- Hangs under a spraying drone; holds its pump and the socket into which the tank plugs.
- Datum: aircraft centre on the ground, y forward, z up.
- It hangs from two cross bars. Their outer faces stand at y = ±115.7 at z = 165 and lean outward 3.9° going down. M4 holes there at x = ±14. Each bar is a 20 × 20 × 2 mm angle: its top lies 12 mm above these holes, and its upper leg juts 18 mm outward from that face, so the bracket must end below it.
- The tank's socket has a foot of 26 × 50 mm that must sit at z = 57, with M4 bolts at (0, -13) and (0, 25).
- The pump, 0.4 kg, hangs behind the rear bar. Its M4 holes lie 27 and 87 mm below the bar's top and 8 and 44 mm to the right of centre.
- Keep 35 mm above the ground.
- Worst load: a full tank, 108 N, set down on the socket.
- Constantly wet with spray. 2,000 a year.

One U-shaped strip reaches both bars, and gives the socket a floor and the pump a wall. It is cut from 2 mm 5052-H32, which bends well and resists the wet.

The arms lie flat against the bars' outer faces and follow their lean, so the bolts pull up without twisting anything. The rear arm widens on one side to cover the pump's four holes.

The floor spans 248 mm, and as flat sheet it would sag. Two lips, 11 mm deep and 210 mm long, turn it into a channel. The full tank at mid-span gives 108 × 248/4 = 6.7 N m; with a section modulus near 170 mm³ that is about 40 MPa. The weakest place is just beyond the lips, where a window leaves 22 mm of flat sheet: 57 N × 19 mm on 14.7 mm³ is about 74 MPa, still well under yield. The lips end 44 mm above the ground.

Two windows of 22 × 70 mm lighten the floor beside the socket. The lips are bent first, then the arms.

CAD program (FreeCAD, mm):

```python
"""Pump bracket."""

import math

import FreeCAD as App
import Part
from FreeCAD import Vector

CLEAR_M4 = 4.5
LEVEL, STEP = 450, 25
FLOOR = 3
FRONT_FLOOR = LEVEL - 2 * STEP
TANK_Y = 6
LEG_D = 18
LEG_SPLAY = 13
LEG_TURN = 17
LEG_TOP = (104, 89, FRONT_FLOOR - FLOOR)
LEG_RUN = (math.tan(math.radians(LEG_SPLAY)) * math.cos(math.radians(LEG_TURN)), math.tan(math.radians(LEG_SPLAY)) * math.sin(math.radians(LEG_TURN)))
GEAR_LEAN = math.degrees(math.atan(LEG_RUN[1]))
ANGLE_T = 2
BAR_BOLT = 12
LOWER_BAR = (176, 350)
BRACKET_BOLTS = (-14, 14)
BRACKET_T, BRACKET_W, BRACKET_Z, BRACKET_WING, BRACKET_LIP = 2, 44, 55, (56, 96), (210, 11)
PUMP_AXIS = (33, -57)
PUMP_BOLTS = [(x, PUMP_AXIS[1] + z) for x in (-44, -8) for z in (-30, 30)]
COUPLING_BOLTS = (-19, 19)


def rectangle(w, h, x=0, y=0):
    return [(x - w / 2, y - h / 2), (x + w / 2, y - h / 2), (x + w / 2, y + h / 2), (x - w / 2, y + h / 2)]


def outline(corners, radii):
    """A flat face with each corner rounded to its own radius, or left sharp at 0."""
    rounds = []
    for a, b, c, r in zip([corners[-1], *corners], corners, [*corners[1:], corners[0]], radii):
        if not r:
            rounds.append((b, None, b))
            continue
        m, n = (a - b).normalize(), (c - b).normalize()
        half = m.getAngle(n) / 2
        run = r / math.tan(half)
        middle = b + (m + n).normalize() * (r / math.sin(half) - r)
        rounds.append((b + m * run, middle, b + n * run))
    edges = []
    for (start, middle, end), after in zip(rounds, [*rounds[1:], rounds[0]]):
        if middle is not None:
            edges.append(Part.Arc(start, middle, end).toShape())
        edges.append(Part.makeLine(end, after[0]))
    return Part.Face(Part.Wire(edges))


def channel(corners, t, run):
    """Sheet bent to a U, with an inside radius of one thickness. The outer four corners come first."""
    return outline(corners, [0, 2 * t, 2 * t, 0, 0, t, t, 0]).extrude(run)


def leg_point(leg, z):
    drop = LEG_TOP[2] - z
    return Vector(leg[0] * (LEG_TOP[0] + LEG_RUN[0] * drop), leg[1] * (LEG_TOP[1] + LEG_RUN[1] * drop), z)


def bar(z, end=-1):
    """On the legs at that end of the aircraft: x along the bar, y outward, z up the legs."""
    turn = App.Placement(Vector(0, 0, 0), App.Rotation(Vector(0, 0, 1), 0 if end > 0 else 180))
    lean = App.Placement(Vector(0, leg_point((1, 1), z).y, z), App.Rotation(Vector(1, 0, 0), GEAR_LEAN))
    return turn * lean * App.Placement(Vector(0, LEG_D / 2, 0), App.Rotation())


GEAR = bar(LOWER_BAR[0])


def bar_holes(spots, d, place):
    """Holes through a sheet on the bar, at spots of (x, z)."""
    return [Part.makeCylinder(d / 2, 6, Vector(x, 0, z), Vector(0, 1, 0)).transformed(place.toMatrix()) for x, z in spots]


def make_pump_bracket():
    """Hangs between the lower bars, and carries the pump and the tank's coupling."""
    top = BRACKET_Z + BRACKET_T
    outer = GEAR.multVec(Vector(0, ANGLE_T + BRACKET_T, -5))
    inner = GEAR.multVec(Vector(0, ANGLE_T, -5))
    outer_foot = outer.y - (outer.z - BRACKET_Z) * LEG_RUN[1]
    inner_foot = inner.y - (inner.z - top) * LEG_RUN[1]
    section = [
        (outer.y, outer.z), (outer_foot, BRACKET_Z), (-outer_foot, BRACKET_Z), (-outer.y, outer.z),
        (-inner.y, inner.z), (-inner_foot, top), (inner_foot, top), (inner.y, inner.z),
    ]
    strip = channel([Vector(-BRACKET_W / 2, y, z) for y, z in section], BRACKET_T, Vector(BRACKET_W, 0, 0))

    points = [(-BRACKET_WING[0], -BRACKET_WING[1]), (0, -BRACKET_WING[1]), (0, -5), (-BRACKET_W / 2, -5), (-BRACKET_WING[0], -19)]
    wing = outline([Vector(x, ANGLE_T, z) for x, z in points], [0] * len(points)).extrude(Vector(0, BRACKET_T, 0))
    wing = wing.transformed(GEAR.toMatrix())

    # lips make a channel of its span
    inside = BRACKET_W / 2 + BRACKET_T
    outside = inside + BRACKET_T
    low = BRACKET_Z - BRACKET_LIP[1]
    section = [
        (-outside, low), (-outside, top), (outside, top), (outside, low),
        (inside, low), (inside, BRACKET_Z), (-inside, BRACKET_Z), (-inside, low),
    ]
    lips = channel([Vector(x, -BRACKET_LIP[0] / 2, z) for x, z in section], BRACKET_T, Vector(0, BRACKET_LIP[0], 0))

    bracket = strip.multiFuse([wing, lips]).removeSplitter()

    cuts = bar_holes(PUMP_BOLTS, CLEAR_M4, GEAR)
    for end in (-1, 1):
        cuts += bar_holes([(x, -BAR_BOLT) for x in BRACKET_BOLTS], CLEAR_M4, bar(LOWER_BAR[0], end))
    for y in COUPLING_BOLTS:
        cuts.append(Part.makeCylinder(CLEAR_M4 / 2, BRACKET_T, Vector(0, TANK_Y + y, BRACKET_Z)))
    for y in (-72, 78):
        window = outline([Vector(px, py, BRACKET_Z) for px, py in rectangle(22, 70, 0, y)], [8] * 4)
        cuts.append(window.extrude(Vector(0, 0, BRACKET_T)))
    return bracket.cut(cuts).removeSplitter()


result = make_pump_bracket()
Part.show(result)
```
